This upright side member carries one shoulder of a reception robot on its mast. All heights count down from the shoulder's pitch axis. The mast rail, 40 mm wide, ends at 281 mm and is bolted with M6 at 301 and 361 mm. The shoulder drive needs room for its 33 mm output and has four M3 screws on a 50 mm circle. A neck shelf takes M4 at 44 mm, 18 mm to front and rear. An electronics tray takes M4 at 76 and 236 mm, 23 mm behind the axis. Four M3 studs for the outer shell go in 5 mm ahead, at 86, 128, 168 and 224 mm. An arm held out sideways bends the member outward with 11 N m. We build 50 a year.

Every neighbour meets one of two flat faces, so a flat plate will do: 4 mm aluminium, laser-cut, with the small holes drilled and the four stud holes tapped M3.

It is 40 mm wide along the rail and widens to 76 mm above it, to give the drive's screw circle and the tray's holes enough edge. The weakest section is at the upper M6 hole: (40 - 6.6) x 4² / 6 = 89 mm³. With 11 N m that gives 124 MPa, about half the yield, even without help from shelf or tray. The inner corners where it widens have 20 mm radii. A 36 mm hole clears the turning output by 1.5 mm all round. Three 22 mm holes lie in front of the studs.

The part in OpenSCAD (millimetres):

```openscad
// Chest plate. Heights (z) count up from the floor, with the shoulder's pitch axis at 1411; y points to the rear, x through the thickness.

$fn = 96;

TORSO_SCREWS_Z = [1325, 1283, 1243, 1187];
SHOULDER_Z = 1411;
CLEAR_3 = 3.4;
CLEAR_4 = 4.5;
CLEAR_6 = 6.6;
RAIL = 40;
RAIL_Z = [83, 1130];
FRAME_T = 4;
FRAME_HALF = 38;
FRAME_BOLTS_Z = [1050, 1110];
SIDE_SCREW_Y = -5;
CHEST_TRAY_Y = 8;
CHEST_TRAY_Z = [1160, 1350];
OUTPUT_D = 33;
ACTUATOR_FRONT = 50;
NECK_SHELF_Z = 1381;

function pair(x, y = 0) = [[-x, y], [x, y]];

function polar(d, count, start = 45, x = 0, y = 0) =
    [for (k = [0 : count - 1])
        let (angle = start + k * 360 / count)
        [x + d / 2 * cos(angle), y + d / 2 * sin(angle)]];

// The arc of radius r that rounds corner p between its neighbours a and b.
function corner(a, p, b, r) =
    let (
        u = (a - p) / norm(a - p),
        v = (b - p) / norm(b - p),
        half = acos(u * v) / 2,
        inward = (u + v) / norm(u + v),
        centre = p + inward * r / sin(half),
        middle = atan2(-inward.y, -inward.x),
        sweep = sign(cross(v, u)) * (180 - 2 * half),
        steps = ceil($fn * abs(sweep) / 360)
    )
    [for (k = [0 : steps])
        let (angle = middle + sweep * (k / steps - 0.5))
        centre + r * [cos(angle), sin(angle)]];

module holes(d, points) {
    for (p = points)
        translate(p) circle(d = d);
}

// A polygon; the third number at a corner rounds it.
module outline(points) {
    n = len(points);
    xy = [for (p = points) [p.x, p.y]];
    polygon([for (i = [0 : n - 1])
        each corner(xy[(i + n - 1) % n], xy[i], xy[(i + 1) % n], points[i][2])]);
}

TRAY_SCREWS = [for (z = [CHEST_TRAY_Z[0] + 15, CHEST_TRAY_Z[1] - 15]) [CHEST_TRAY_Y + 15, z]];
NECK_SHELF_SCREWS = pair(18, NECK_SHELF_Z - 14);

low = FRAME_BOLTS_Z[0] - 20;
top = SHOULDER_Z + 35;
side = [
    [RAIL / 2, low, 4],
    [RAIL / 2, RAIL_Z[1], 20],
    [FRAME_HALF, CHEST_TRAY_Z[0], 20],
    [FRAME_HALF, top, 24]
];
other_side = [for (i = [len(side) - 1 : -1 : 0]) [-side[i].x, side[i].y, side[i][2]]];

module plate() {
    rotate([90, 0, 90])
        linear_extrude(FRAME_T)
            difference() {
                outline(concat(side, other_side));
                holes(OUTPUT_D + 3, [[0, SHOULDER_Z]]);
                holes(CLEAR_3, polar(ACTUATOR_FRONT, 4, y = SHOULDER_Z));
                holes(CLEAR_6, [for (z = FRAME_BOLTS_Z) [0, z]]);
                holes(CLEAR_4, concat(TRAY_SCREWS, NECK_SHELF_SCREWS));
                holes(3, [for (z = TORSO_SCREWS_Z) [SIDE_SCREW_Y, z]]);
                holes(22, [for (i = [0 : len(TORSO_SCREWS_Z) - 2])
                    [-18, (TORSO_SCREWS_Z[i] + TORSO_SCREWS_Z[i + 1]) / 2]]);
            }
}

plate();
```
